- Job: the fixed stop that a tilting work head lands on at one end of its travel.
- Sits in a blind 18.00 mm hole in a cast iron base. The hole's floor is 10 mm below the plane where contact must take place; the cast surface around it lies 1 to 2 mm below that plane.
- Meets the flat head of an M10 hexagon bolt, about 16 mm across its face, which is adjusted to set the end angle.
- Load: up to 2 kN, pressed on slowly by a hand crank.
- Must not work loose or turn, and is not removed in service.
- Coolant and chips are present.
- 600 a year, two to each product.

A bolt head landing on bare cast iron would mark it and shift the end angle, so the contact gets a steel face. C45 bar is enough: 2 kN over a 16 mm circle is 2,000 / 201 = 10 MPa.

The pad is a plain turned disc, 10 mm thick, so with its back on the hole's floor its face lies in the contact plane. No shim or setting is needed.

It is held by a press fit. The diameter is ground to 18.03 mm, which gives 0.03 mm of interference in the hole. A 1 mm chamfer at the back leads it in, and 0.8 mm at the front removes the sharp edge that stands proud of the casting.

The part in CadQuery (millimetres):

```python
"""Rest pad."""

import cadquery as cq

PAD_PRESS = 0.03
PAD_D = 18
PAD_T = 10

pad = (
    cq.Workplane("XY")
    .circle((PAD_D + PAD_PRESS) / 2)
    .extrude(-PAD_T)
    .faces("<Z")
    .chamfer(1)
    .faces(">Z")
    .chamfer(0.8)
)

result = pad
```
